This is the middle of a servo motor's body: it grips the stator, carries its heat away and joins the two end shields. Datum: shaft axis and front joint face, in mm.
- End shields: joint faces at 0 and 125, pilots 71.96 across and 6 long, each with an O-ring; one 3 mm dowel per end at x 24, y -34.3.
- Stator stack: 72.1 (+0.015/0) across, from 28 to 103, put in from the rear. It must stay tight at 110 °C under 9.2 N m. A 4 mm pin at 225° and 95 enters its notch, down to radius 34.7.
- Four M4 bolts run the full length at x ±35, y ±24.5.
- The motor's M6 mounting screws, heads 10 across, sit at 45° on a 100 circle in front and need a hex key from behind.
- Width up to 88; splashes and dust.
- Yearly need: 10,000.

Bolt holes and key access both run the full length, so one constant section does the job: an extrusion in 6063-T6, sawn, then bored from both ends. It is 77 square, with a step out of each corner that leaves a screw head 1.9 mm of side room. The bolt holes come with the profile at 4.3; both ends are opened to 5 for 14 mm, so that the threads can float.

The stator seat is 72 M7, which makes the fit 0.100 to 0.145 tight. Aluminium outgrows steel by 0.077 up to 110 °C, so at least 0.023 remains. The flats are 2.5 mm thick, and I estimate 150 MPa in them at the tight end, against a yield of 170 or more.

The seat ends at 28 in a 0.5 mm shoulder that stops the stack. The pin's hole lies in a corner, where the wall is over 4 mm. Each mouth has a shallow lead-in to spare the O-ring.

The model, in OpenSCAD:

```openscad
// Stator housing.

$fn = 96;
BORE_FN = 288;
eps = 0.01;

FLANGE_T = 10;
BODY = 77;
CHANNEL_X = 27;
CHANNEL_Y = 28.5;
CHANNEL_R = 2;
LOBE_R = 3;
HOUSING_END = 135;
HOUSING_L = HOUSING_END - FLANGE_T;
BORE_D = 72;
PILOT_L = 6;
SEAT_L = PILOT_L + 0.5;
LAND_BORE = 71;
DOWEL_AT = [24, -34.3];
DOWEL_D = 3;
DOWEL_IN = 5;
PIN_GRIP = 0.02;
REAM_STOCK = 0.2;
REAM_SHORT = 1;
TIE_X = 35;
TIE_Y = 24.5;
TIE_HOLE = 4.3;
TIE_THREAD_L = 12;
TIE_WAY_D = 5;
TIE_WAY_L = TIE_THREAD_L + 2;  // both ends of the extruded holes are drilled out, true to the bore, for the thread to float in
SHEET = 0.5;
SHEETS = 150;
STACK_AT = 38;
STACK_L = SHEET * SHEETS;
STACK_END = STACK_AT + STACK_L;
KEY_D = 4;
KEY_L = 6;
KEY_TIP = 34.7;
KEY_ANGLE = 225;
KEY_AT = STACK_END - 8;
TIE_PLACES = [for (sy = [1, -1], sx = [1, -1]) [sx * TIE_X, sy * TIE_Y]];
STATOR_SEAT_L = HOUSING_END - STACK_AT;

// A blind hole in two diameters that runs from z = 0 toward -Z, with the drill's point.
module tapped_hole(thread, drill, thread_depth, drill_depth) {
    point = drill / 2 / tan(70);
    rotate_extrude()
        polygon([
            [0, eps],
            [thread / 2, eps],
            [thread / 2, -thread_depth],
            [drill / 2, -thread_depth],
            [drill / 2, -drill_depth],
            [0, -drill_depth - point]
        ]);
}

// A blind hole from z = 0 toward -Z.
module drilled_hole(d, depth) {
    point = d / 2 / tan(70);
    rotate_extrude()
        polygon([[0, eps], [d / 2, eps], [d / 2, -depth], [0, -depth - point]]);
}

// A reamed hole ends in a short length of the drill's size.
module reamed_hole(d, depth)
    tapped_hole(d, d - REAM_STOCK + PIN_GRIP, depth, depth + REAM_SHORT);

// A place on a circle round the shaft, with its own Z pointing outward.
module radial(angle, radius, z)
    rotate([0, 0, angle]) translate([radius, 0, z]) rotate([0, 90, 0]) children();

// A bore for a pilot, from its mouth at z = 0 upward; the 20 degree lead-in spares the O-ring.
module seat(depth)
    rotate_extrude($fn = BORE_FN)
        polygon([
            [0, -eps],
            [BORE_D / 2 + 0.4, -eps],
            [BORE_D / 2 + 0.4, 0],
            [BORE_D / 2, 1.1],
            [BORE_D / 2, depth],
            [0, depth]
        ]);

module rounded_rectangle(size, r)
    offset(r = r) offset(delta = -r) square(size, center = true);

// The extruded section: a channel in each corner leaves room for the mounting screws.
module housing_profile()
    difference() {
        offset(r = -CHANNEL_R) offset(delta = CHANNEL_R) {
            rounded_rectangle([BODY, 2 * CHANNEL_Y], LOBE_R);
            rounded_rectangle([2 * CHANNEL_X, BODY], CHANNEL_R);
        }
        for (p = TIE_PLACES)
            translate(p) circle(d = TIE_HOLE);
    }

module housing()
    difference() {
        linear_extrude(HOUSING_L) housing_profile();

        translate([0, 0, -eps])
            cylinder(d = LAND_BORE, h = HOUSING_L + 2 * eps, $fn = BORE_FN);
        seat(SEAT_L);
        translate([0, 0, HOUSING_L]) mirror([0, 0, 1]) seat(STATOR_SEAT_L);

        for (end = [[0, 180], [HOUSING_L, 0]]) {
            face = end[0];
            turn = end[1];
            for (p = TIE_PLACES)
                translate([p[0], p[1], face]) rotate([turn, 0, 0])
                    drilled_hole(TIE_WAY_D, TIE_WAY_L);
            translate([DOWEL_AT[0], DOWEL_AT[1], face]) rotate([turn, 0, 0])
                reamed_hole(DOWEL_D - PIN_GRIP, DOWEL_IN);
        }

        radial(KEY_ANGLE, KEY_TIP, KEY_AT - FLANGE_T)
            cylinder(d = KEY_D - PIN_GRIP, h = 2 * KEY_L);
    }

housing();
```
